The propeller shaft of a toy quadcopter is turned by this gear. All heights are from the body's seam, on the shaft's axis.

1. It meshes with a nylon pinion of 11 teeth, module 0.4, pressure angle 20°, profile shift +0.3, teeth thinned by 0.05 mm for backlash, lying from -3 to 0.8 mm on an axis 15.4 mm away.
2. It sits on a 2 mm steel shaft, knurled from -4.5 to -0.5 mm.
3. Above it, a 4 mm bush has its lower face at 0.7 mm. In flight the shaft lifts 0.3 mm and this gear carries 0.5 N of thrust against that face, turning at up to 5,500 rpm.
4. Away from the hub, its neighbours leave it from -2.9 to 0.7 mm, including the lift.
5. Peak torque is 6.5 mN m.
6. Every gram costs flight time. Need: 400,000 a year.

Twice 15.4 mm over module 0.4, less 11, gives 66 teeth and a ratio of 6:1. Acetal suits both jobs: teeth against nylon, and a hub rubbing on a bronze or steel face.

Tooth load is 6.5 / 13.2 = 0.49 N, so a face of 1.8 mm is plenty. The teeth lie from -2.2 to -0.4 mm and stay clear when lifted. Their shift is -0.3, to match the pinion, and they are thinned by 0.09 mm for backlash.

To save mass, the rim is only 0.9 mm thick below the teeth and hangs on six spokes, 1.4 mm wide, in a 0.9 mm web.

The hub is longer than the rim, from -4.5 to 0.4 mm, to grip the whole knurl. Its bore is 1.96 mm. The top narrows to a 3.4 mm nose, so it touches only the 4 mm bush. The nose stops 0.3 mm short at rest, which sets the lift.

CAD program (CadQuery, mm):

```python
"""Gear wheel. Its origin is on the rotor axis, at the height of the seam."""

import math
import cadquery as cq

MODULE, PRESSURE_ANGLE = 0.4, 20
WHEEL_THINNING = 0.09
DEDENDUM = 1.5  # modules: 0.2 under the tips; with the backlash it allows 0.15 each way on the centre distance
WHEEL_TEETH = 66
SHIFT = 0.3
WHEEL_Z, WHEEL_FACE, WHEEL_RIM_R, WHEEL_WEB = -2.2, 1.8, 11.6, 0.9
WHEEL_HUB_D, WHEEL_HUB_Z, WHEEL_NOSE = 4.4, -4.5, 0.5
WHEEL_SPOKES, WHEEL_SPOKE_W, WHEEL_WINDOW_R = 6, 1.4, (3.6, 11.2)
PRESS = 0.04
LEAD_IN = 0.3
SHAFT_D = 2
END_PLAY = 0.3  # at rest the shaft stands on a rib of the shell; thrust lifts the wheel's hub against the lower bush
PLATE_Z = 0.7


def gear_outline(teeth, shift, thinning):
    """Involute teeth; the first one points along +x."""
    pitch, angle = MODULE * teeth / 2, math.radians(PRESSURE_ANGLE)
    base, tip, root = pitch * math.cos(angle), pitch + MODULE * (1 + shift), pitch - MODULE * (DEDENDUM - shift)
    thick = MODULE * (math.pi / 2 + 2 * shift * math.tan(angle)) - thinning

    def flank(r, side, tooth):
        roll = math.acos(min(base / r, 1))
        half = thick / (2 * pitch) + math.tan(angle) - angle - math.tan(roll) + roll
        turn = side * half + 2 * math.pi * tooth / teeth
        return r * math.cos(turn), r * math.sin(turn)

    radii = [root + (tip - root) * k / 4 for k in range(5)]
    outline = cq.Workplane("XY").moveTo(*flank(root, -1, 0))
    for k in range(teeth):
        outline = (
            outline.spline([flank(r, -1, k) for r in radii[1:]], includeCurrent=True)
            .lineTo(*flank(tip, 1, k))
            .spline([flank(r, 1, k) for r in radii[-2::-1]], includeCurrent=True)
        )
        if k < teeth - 1:
            outline = outline.lineTo(*flank(root, -1, k + 1))
    return outline.close()


hub_top, bore = PLATE_Z - END_PLAY, SHAFT_D - PRESS
web_z = WHEEL_Z + (WHEEL_FACE - WHEEL_WEB) / 2

rim = (
    gear_outline(WHEEL_TEETH, -SHIFT, WHEEL_THINNING)
    .extrude(WHEEL_FACE)
    .faces(">Z")
    .workplane()
    .hole(2 * WHEEL_RIM_R)
    .translate((0, 0, WHEEL_Z))
)

windows = (
    cq.Workplane("XY", origin=(0, 0, web_z))
    .circle(WHEEL_WINDOW_R[1])
    .circle(WHEEL_WINDOW_R[0])
    .extrude(WHEEL_WEB)
    .polarArray(sum(WHEEL_WINDOW_R) / 2, 0, 360, WHEEL_SPOKES)
    .rect(WHEEL_RIM_R, WHEEL_SPOKE_W)
    .cutThruAll()
    .edges("|Z")
    .fillet(0.8)
)
web = cq.Workplane("XY", origin=(0, 0, web_z)).circle(WHEEL_RIM_R).extrude(WHEEL_WEB).cut(windows)

hub = (
    cq.Workplane("XY", origin=(0, 0, WHEEL_HUB_Z))
    .circle(WHEEL_HUB_D / 2)
    .extrude(hub_top - WHEEL_HUB_Z)
    .faces(">Z")
    .chamfer(WHEEL_NOSE)  # bears on the lower bush only
)

result = (
    rim.union(web)
    .union(hub)
    .faces("<Z")
    .workplane(origin=(0, 0, WHEEL_HUB_Z))
    .hole(bore)
    .faces("<Z")
    .edges(cq.selectors.RadiusNthSelector(0))
    .chamfer(LEAD_IN)
)
```
